A robot's head nods on one servo, and a second servo below turns it from side to side. This part links the two. Datum: the centre of the lower servo's horn face, which looks up.

- Lower horn: four M2 threads on a 16 mm circle, at 45° to the front; spigot of 7.3 mm. The screws' heads are 1.6 mm high.
- Nodding servo: its axis runs across, over the datum, at most 22 mm up. Horn and idler wheel face outward, 41 mm apart, with the same four threads, upright and level; the horn has the same spigot. An M3 screw head stands in the wheel's centre. The wheel can slide 0.3 mm each way along the axis.
- That servo's nose points down and sweeps a radius of 14.6 mm as it nods 30° each way.
- The finished head is lowered on from above. Its opening is 48.4 mm wide.
- The head weighs about 0.1 kg, centred about 20 mm above its axis.
- 40 needed each year.

Holding the servo on both sides keeps the head from tilting its output shaft, so the part is a U with 41 mm between its ears. The wheel's slide takes up the scatter of the folded width. The part measures 44 mm outside, which leaves 2.2 mm a side in the head's opening. The heads of the ears' screws take 1.6 of that and enter the opening as the head nods, so 0.6 mm stays free.

The head asks only 0.1 × 9.81 × 0.020 = 0.02 N m. Knocks matter more than weight, and 1.5 mm aluminium 5052, laser-cut and folded, is stiff enough in ears 22 mm wide.

The axis is set 18 mm up. After the sheet's 1.5 mm and the nose's sweep of 14.6, 1.9 mm remains for the lower screws' heads of 1.6.

Each ear ends 3.5 mm past the axis in an open notch, 7.5 mm wide. The head can so be lowered in with its idler already fitted, and the notch settles round the horn's spigot. The notch takes the place of the fourth screw; three hold each ear.

The model, in OpenSCAD:

```openscad
// Neck fork.

$fn = 96;

T = 1.5;  // sheet thickness
BEND = 1.5;  // inside radius
ROOT = T + BEND;  // where a flange's flat begins, above the underside of its base
M2_FREE = 2.4;
HORN = 20.5;
HORN_BOLTS = 8;
// a fork's ear: half width, length past the axis, notch
EAR = 11;
EAR_TIP = 3.5;
NOTCH = 7.5;
EAR_ROUND = 2;
NECK = 18;
eps = 0.01;

// Places on a horn's bolt circle.
module bolts(first = 45, count = 4) {
    for (k = [0 : count - 1])
        rotate(first + 90 * k) translate([HORN_BOLTS, 0]) children();
}

module horn_holes() {
    bolts() circle(d = M2_FREE);
    circle(d = NOTCH);
}

// A trough with rounded bottom corners, about the centres of the bends.
module trough(r, top) {
    hull() {
        for (s = [-1, 1])
            translate([s * (HORN - BEND), ROOT]) circle(r);
        translate([-(HORN - BEND + r), ROOT])
            square([2 * (HORN - BEND + r), top - ROOT]);
    }
}

// The bent sheet, seen along y: the base, its bends and both flanges.
module sheet(top) {
    difference() {
        trough(ROOT, top);
        trough(BEND, top + 1);
    }
}

// The open slot in an ear.
module notch() {
    hull()
        for (y = [0, 8])
            translate([0, y]) circle(d = NOTCH);
}

// A fork's ear with three screws, notched to slide over the idler's screw; it reaches down to the underside of the base.
module ear(height) {
    difference() {
        hull() {
            translate([-EAR, 0]) square([2 * EAR, ROOT]);
            for (s = [-1, 1])
                translate([s * (EAR - EAR_ROUND), height + EAR_TIP - EAR_ROUND])
                    circle(EAR_ROUND);
        }
        translate([0, height]) {
            bolts(180, 3) circle(d = M2_FREE);
            notch();
        }
    }
}

module fork() {
    difference() {
        intersection() {
            rotate([90, 0, 0])
                linear_extrude(2 * EAR + 2, center = true)
                    sheet(NECK + EAR_TIP + 1);
            translate([0, 0, -0])
                rotate([90, 0, 90])
                    linear_extrude(2 * (HORN + T) + 2, center = true)
                        ear(NECK);
        }
        translate([0, 0, -eps])
            linear_extrude(T + 2 * eps) horn_holes();
    }
}

fork();
```
